A motor's terminal enclosure has to keep out dust and water jets (IP55), and the joint under its lid needs a seal. Both faces are flat castings as they leave the die, painted and not machined. The joint slopes 9° across the 130 mm width of the box, while the lid's screws stand upright. Measured in the plane of the joint, the rim is 108 x 131.6 mm outside with 7 mm corners. Its wall is 3 mm thick, and about 6 mm on one of the 108 mm sides.

Two M4 screws pass through the joint on the centre line, 96 mm apart, each in a post about 9 mm square just inside the wall. They are the only thing that pulls the lid down, and it should settle 1.6 mm above the rim. Expect -15 °C to warm motor heat, and some oil mist. 3,000 a year.

Unmachined faces need a seal that can follow them, so this is soft NBR sheet, which also stands oil mist. It is 2 mm thick and squeezed to 1.6 mm, a fifth of its thickness. Two screws should manage that across the whole rim, which a water test must show.

The outline follows the rim, 108 x 131.6 mm. The strip is 5 mm wide, 2 mm more than most of the wall, so it still covers the metal if it lies slightly off, and it can be handled without tearing.

At each screw the strip widens to a 13 x 14 mm pad with a 5 mm hole. The pad covers the post, so water that follows the screw is stopped there too, and the screws, which go in after the lid, then keep the gasket from sliding out of place. One stroke of a steel-rule die cuts it.

The part in build123d (millimetres):

```python
"""Lid gasket."""

from math import cos, radians
from build123d import *

CLEAR = {4: 5, 5: 5.5, 6: 6.6, 8: 9, 10: 11}
BOX_L = 108
BOX_W = 130
BOX_SLOPE = 9
RUBBER_T = 2
LID_SCREWS = 96
CUT = Mode.SUBTRACT

wide = BOX_W / cos(radians(BOX_SLOPE))
with BuildPart() as gasket:
    with BuildSketch():
        RectangleRounded(BOX_L, wide, 7)
        RectangleRounded(BOX_L - 10, wide - 10, 3, mode=CUT)
        with GridLocations(LID_SCREWS - 1, 0, 2, 1):
            RectangleRounded(13, 14, 3)
        with GridLocations(LID_SCREWS, 0, 2, 1):
            Circle(CLEAR[4] / 2, mode=CUT)
    extrude(amount=RUBBER_T)

result = gasket.part
```
